- One pole of the charging contacts in the rear face of a self-docking robot: 43.2 V, 6.5 A. Two per robot, 400 a year.
- The dock's sprung contact touches it from behind the robot, up to 30 mm to either side of the middle.
- It lies in a plastic block that fills a window of 76 by 16 mm in the painted steel shell. The second pole's window is 25 mm higher or lower.
- Its outer face lies flush with the block's rib, 0.5 mm proud of the shell. The plastic behind it is 7 mm thick.
- M3 screws, 10 mm long, come through the plastic from inside. The supply lead's ring terminal is also held by an M3 screw from inside, which reaches 2.7 mm into the part.
- Wiped by the dock at each charge; should look dark.

Parking error sets the length. With 30 mm to either side, a strip of 70 mm still has 5 mm left beyond the middle of the dock's contact. A height of 10 mm leaves 3 mm between live metal and the steel window all round.

All screws come from inside, so the strip itself must hold the threads. At 3 mm it has room for six turns of M3, but a 10 mm screw through 7 mm of plastic would end just flush with the face, where the dock's contact slides. That would leave no margin: such a screw may be 0.3 mm too long, and its tip would then stand proud and catch the contact. So each of the two fixing screws gets a washer 0.5 mm thick under its head; the longest then ends 0.2 mm below the face, and a screw of 10 mm still has five turns. The lead's screw, 12 mm long, may be 0.35 mm too long; from 2.7 mm deep its tip could then stand 0.05 mm proud. It gets such a washer too, which leaves it 2.2 mm deep, with four turns. Two holes, 50 mm apart, fix it, and the middle one takes the lead.

Copper keeps it cool: even beside a hole, 6.5 A in 21 mm² is 0.3 A/mm². It is laser cut with rounded corners, tapped, and plated with plain nickel and then black nickel, which gives the dark look. Black nickel alone is too thin and soon worn to keep the copper from tarnishing where the dock wipes it: so 5 to 10 µm of plain nickel goes on first. That narrows the threads by up to 0.04 mm, so the tap is run through them again after plating. The wiped track will still lose its black in time and show the bright nickel.

The part in build123d (millimetres):

```python
"""Dock contact."""

from build123d import *

SIDES = (-1, 1)
STRIP_W, STRIP_H, STRIP_T, STRIP_SCREWS = 70, 10, 3, 50


def grid(a, b, at=(0, 0)):
    """The corners of an a x b hole pattern; two holes if b is 0."""
    return [(at[0] + i * a / 2, at[1] + j * b / 2) for i in SIDES for j in (SIDES if b else (0,))]


STRIP_R = 2.5

with BuildPart() as contact:
    with BuildSketch():
        RectangleRounded(STRIP_W, STRIP_H, STRIP_R)
    extrude(amount=STRIP_T)
    with Locations(*grid(STRIP_SCREWS, 0), (0, 0)):
        Hole(3 / 2)  # M3; a 0.5 mm washer under each screw's head keeps its tip below the face

result = contact.part
```
